Design the cross wall between the front bay and the motor bay of a tracked robot; one a year. All sizes in mm from the middle of the nose's lower edge: x left, y rearward, z up.

- Body: inner walls at x = ±134, floor top at z = 1, side rims 16 wide with their tops at z = 139.
- The body's tray has 3.3 mm rivet holes for this wall at y = 330: in each side at z = 20 and 65, in the floor at x = ±35 and ±105.
- The lid's rear edge ends at y = 322.7 and needs support at z = 139, with M5 threads at (x, y) = (±45, 315).
- The deck's front flange lies against y = 323, with M4 threads at x = 0 and ±80, z = 129.5.
- Behind: a relay board, 156 x 76, centred at z = 80, with M3 fixings at x = 0 and ±73, z = 47 and 113.
- In front: a drive's plate, 100 wide, z = 39 to 119, M3 fixings at (±44, 114). Four 5.7 mm screw heads stand behind it at x = 36 and -40.6, z = 43.15 and 104.85.
- Two 80 mm fans behind draw air through from the front.
- Cables pass along both walls near z = 95.

Everything here hangs on thin sheet, so I fold the wall from 1 mm 304 and let its flanges stiffen it. Side and floor flanges point rearward and are riveted to the tray. The top folds forward into a 17 mm ledge at z = 139, which carries the lid and holds two pressed-in M5 nuts.

Air needs about as much opening as the fans sweep, 2 × π × (38² - 16²) = 7,460 mm². Two windows of 112 x 26 mm lie below both boards, and two of 22 x 62 mm stand beside them. Together they give about 8,400 mm², and neither board covers them.

Oval holes of 16 x 48 mm at x = ±121 take rubber grommets for the cables. Holes of 4.2 mm take pressed-in standoffs and nuts, so no loose nut is needed behind a board. Four 7 mm holes swallow the drive's screw heads, and its plate lies flat.

The part in FreeCAD (millimetres):

```python
"""Bulkhead."""

import FreeCAD as App
import Part
from FreeCAD import Vector

WIDTH = 270
HEIGHT = 140
SHEET = 1
BEND_R = 1
BEND_OUT = BEND_R + SHEET
HALF = WIDTH / 2
WALL_IN = HALF - SHEET
RIM_Z = HEIGHT - SHEET  # lid and deck lie on this
RIM_W = 16
FLANGE_W = 14
FLANGE_GAP = 0.5  # between a flange's end and the bend beside it
FLANGE_LOW = SHEET + BEND_OUT + FLANGE_GAP  # where the side flanges begin
FLANGE_HIGH = RIM_Z - BEND_OUT - FLANGE_GAP
FOOT_HALF = WALL_IN - BEND_OUT - FLANGE_GAP
SEAM_Y = 323
CLEAR = {3: 3.4, 4: 4.5, 5: 5.5, 6: 6.6}
CLINCH = {3: (4.2, 6.3, 1.5), 4: (5.4, 7.9, 2), 5: (6.4, 8.7, 2)}  # hole, body, height of self-clinching nuts, of the hardened kind for stainless sheet
STANDOFF_D = CLINCH[3][0]
RIVET_HOLE = 3.3
SIDES = (1, -1)  # left, right
BULKHEAD_RIVETS = [(SEAM_Y + 7, z) for z in (20, 65)]
FLOOR_RIVET_X = (-105, -35, 35, 105)
BULKHEAD_FLOOR_RIVETS = [(x, BULKHEAD_RIVETS[0][0]) for x in FLOOR_RIVET_X]
LID_REAR_SCREWS = [(s * 45, 315) for s in SIDES]
DECK_SCREW_X, DECK_SCREW_Z = (-80, 0, 80), 129.5
SSD_L = 100
SSD_Z = 74
SSD_HOLES = [(SSD_L / 2 - back, s * 30.85) for back in (14, 90.6) for s in SIDES]  # 2.5 inch drive, SFF-8201
SSD_PLATE_HOLES = [(s * 44, 40) for s in SIDES]
HEAD_HOLE_D = 7
RELAY_Z = 80
RELAY_HOLES = [(x, y) for x in (-73, 0, 73) for y in (-33, 33)]
GROMMET_X, GROMMET_Z = 121, 95  # the cables run along the body's walls
GROMMET_HOLE = 16
GROMMET_STRAIGHT = 32
AIR_WINDOWS = [(s * 62, 23, 112, 26) for s in SIDES] + [(s * 95, 76, 22, 62) for s in SIDES]  # x, z, width, height
WINDOW_R = 6


def shifted(points, at):
    return [(at[0] + x, at[1] + y) for x, y in points]


def folded(normal, *outside, thickness=SHEET, inner_r=BEND_R):
    """The section of a sheet whose outer face runs through the points, bending square to the left at each, seen against the normal."""
    points = [Vector(*p) for p in outside]
    lefts = [normal.cross((b - a).normalize()) for a, b in zip(points, points[1:])]
    sides = []
    for radius, depth in ((inner_r + thickness, 0), (inner_r, thickness)):
        edges = []
        here = points[0] + lefts[0] * depth
        for corner, before, after in zip(points[1:-1], lefts, lefts[1:]):
            centre = corner + (before + after) * (inner_r + thickness)
            start = centre - before * radius
            middle = centre - (before + after).normalize() * radius
            edges.append(Part.LineSegment(here, start).toShape())
            here = centre - after * radius
            edges.append(Part.Arc(start, middle, here).toShape())
        edges.append(Part.LineSegment(here, points[-1] + lefts[-1] * depth).toShape())
        sides.append(edges)
    outer, inner = sides
    first, last = [Part.LineSegment(points[end], points[end] + lefts[end] * thickness).toShape() for end in (0, -1)]
    return Part.Face(Part.Wire([first, *outer, last, *reversed(inner)]))


def holes(points, diameter, depth, direction):
    return [Part.makeCylinder(diameter / 2, depth, Vector(*p), direction) for p in points]


def front_holes(points, diameter):
    """Round holes through the upright sheet, at x and z."""
    return holes([(x, SEAM_Y - SHEET, z) for x, z in points], diameter, SHEET, Vector(0, 1, 0))


def window(x, z, width, height):
    box = Part.makeBox(width, SHEET, height, Vector(x - width / 2, SEAM_Y - SHEET, z - height / 2))
    return box.makeFillet(WINDOW_R, [e for e in box.Edges if abs(e.Length - SHEET) < 1e-6])


def upright_slot(x, z, straight, width):
    y, r = SEAM_Y - SHEET, width / 2
    low, high = z - straight / 2, z + straight / 2
    outline = Part.Wire([
        Part.LineSegment(Vector(x + r, y, low), Vector(x + r, y, high)).toShape(),
        Part.Arc(Vector(x + r, y, high), Vector(x, y, high + r), Vector(x - r, y, high)).toShape(),
        Part.LineSegment(Vector(x - r, y, high), Vector(x - r, y, low)).toShape(),
        Part.Arc(Vector(x - r, y, low), Vector(x, y, low - r), Vector(x + r, y, low)).toShape(),
    ])
    return Part.Face(outline).extrude(Vector(0, SHEET, 0))


X, Z = Vector(1, 0, 0), Vector(0, 0, 1)

face, heel = SEAM_Y - SHEET, SEAM_Y + FLANGE_W
section = folded(
    Z,
    (-WALL_IN, heel, FLANGE_LOW),
    (-WALL_IN, face, FLANGE_LOW),
    (WALL_IN, face, FLANGE_LOW),
    (WALL_IN, heel, FLANGE_LOW),
)
web = section.extrude(Z * (FLANGE_HIGH - FLANGE_LOW))
foot = folded(X, (-FOOT_HALF, face, FLANGE_HIGH), (-FOOT_HALF, face, SHEET), (-FOOT_HALF, heel, SHEET))
foot = foot.extrude(X * (2 * FOOT_HALF))
ledge_half = HALF - RIM_W - FLANGE_GAP
ledge = folded(X, (-ledge_half, SEAM_Y, FLANGE_LOW), (-ledge_half, SEAM_Y, RIM_Z), (-ledge_half, face - RIM_W, RIM_Z))  # carries the lid's rear edge
ledge = ledge.extrude(X * (2 * ledge_half))
bulkhead = web.multiFuse([foot, ledge]).removeSplitter()

cuts = holes([(x, y, RIM_Z - SHEET) for x, y in LID_REAR_SCREWS], CLINCH[5][0], SHEET, Z)
cuts += holes([(-HALF, y, z) for y, z in BULKHEAD_RIVETS], RIVET_HOLE, WIDTH, X)
cuts += holes([(x, y, 0) for x, y in BULKHEAD_FLOOR_RIVETS], RIVET_HOLE, 2 * SHEET, Z)
cuts += [window(*w) for w in AIR_WINDOWS]
cuts += [upright_slot(s * GROMMET_X, GROMMET_Z, GROMMET_STRAIGHT, GROMMET_HOLE) for s in SIDES]
cuts += front_holes([(x, DECK_SCREW_Z) for x in DECK_SCREW_X], CLEAR[4])
cuts += front_holes(shifted(SSD_HOLES, (0, SSD_Z)), HEAD_HOLE_D)
cuts += front_holes(shifted(RELAY_HOLES, (0, RELAY_Z)) + shifted(SSD_PLATE_HOLES, (0, SSD_Z)), STANDOFF_D)
bulkhead = bulkhead.cut(cuts).removeSplitter()

result = bulkhead
Part.show(result)
```
